- High-voltage winding of one phase: 5774 V, 23.1 A, at 7.96 V a turn, with two steps of 2.5 % each way. The tap leads leave at the top on the -x side.
- Datum: the limb's axis. It goes over an oval paper barrier: two half circles of radius 129, centred at x = 0 and x = 16, with 4 mm of oil between.
- The next phase is 352 away in y; a 3 mm board stands midway and wants at least 5 mm of oil on each side.
- The tank's walls are at x = ±216; keep 30 mm off them.
- Height between the end rings: 480. They press the coil axially.
- Heat: about 900 W into the oil.
- Number: 1200 a year.

The middle step needs 5774 / 7.96 = 725 turns. Steps of 18 turns are 2.5 %, so the full winding has 761 turns and six taps.

Aluminium strip of 5.6 x 2.6 carries 23.1 / 14.6 = 1.6 A/mm2, and there is room for it. It is wound in ten layers. At a layer's open end two layers differ by about 1.2 kV, which three papers of 0.125 hold apart. The layers are 444 high and the paper 480, so 18 mm of margin at each end lengthen the path round it; edge strips there support the end turns.

The winding follows the oval from a radius of 133 to 168. That leaves 6.5 mm to the board and 32 to the tank. Halfway through, eight ducts of 4 mm let oil carry the heat from the inner layers.

On the -x side the outer wrap bulges by 13 over 66 degrees, and the tap leads run up beneath it.

The part in CadQuery (millimetres):

```python
"""HV coil. 761 turns of aluminium strip 5.6 x 2.6 in ten layers, with an oil duct; six taps and the outer end come out at the bulge, the inner end straight down.

A layer is 444 high. Three papers of 0.125 lie between layers and stand 18 past them at each end, where edge strips hold the end turns."""

from math import cos, radians, sin
import cadquery as cq

COIL_H, END_RING_H = 500, 10
WOUND_H = COIL_H - 2 * END_RING_H
HV_IN = 133
HV_OUT = 168
STRETCH = 16  # the LV bars and their pads lie under and over the foil, and draw all that is wound on them out to an oval toward +x
STICKS = 8
DUCT = 4
DUCT_ARC = 36
HV_DUCT_R = (HV_IN + HV_OUT) / 2
BULGE, BULGE_ARC = 13, 66  # where the leads run up under the outer wrap


def polar(radius, angle):
    return radius * cos(radians(angle)), radius * sin(radians(angle))


def sector(inner, outer, middle, arc, centre=0):
    a, b = middle - arc / 2, middle + arc / 2
    return (
        cq.Workplane("XY", origin=(centre, 0, 0))
        .moveTo(*polar(inner, a))
        .lineTo(*polar(outer, a))
        .threePointArc(polar(outer, middle), polar(outer, b))
        .lineTo(*polar(inner, b))
        .threePointArc(polar(inner, middle), polar(inner, a))
        .close()
        .extrude(WOUND_H)
    )


def oval(radius):
    return (
        cq.Workplane("XY", origin=(STRETCH / 2, 0, 0))
        .slot2D(STRETCH + 2 * radius, 2 * radius)
        .extrude(WOUND_H)
    )


def oval_centre(angle):
    """The x about which an oval is curved at that angle; on its flats, their middle."""
    side = round(cos(radians(angle)), 6)
    return STRETCH if side > 0 else 0 if side < 0 else STRETCH / 2


result = (
    oval(HV_OUT)
    .union(sector(HV_DUCT_R, HV_OUT + BULGE, 180, BULGE_ARC))
    .cut(oval(HV_IN))
)
for k in range(STICKS):
    angle = 360 / STICKS * k
    result = result.cut(
        sector(HV_DUCT_R - DUCT / 2, HV_DUCT_R + DUCT / 2, angle, DUCT_ARC, oval_centre(angle))
    )
```
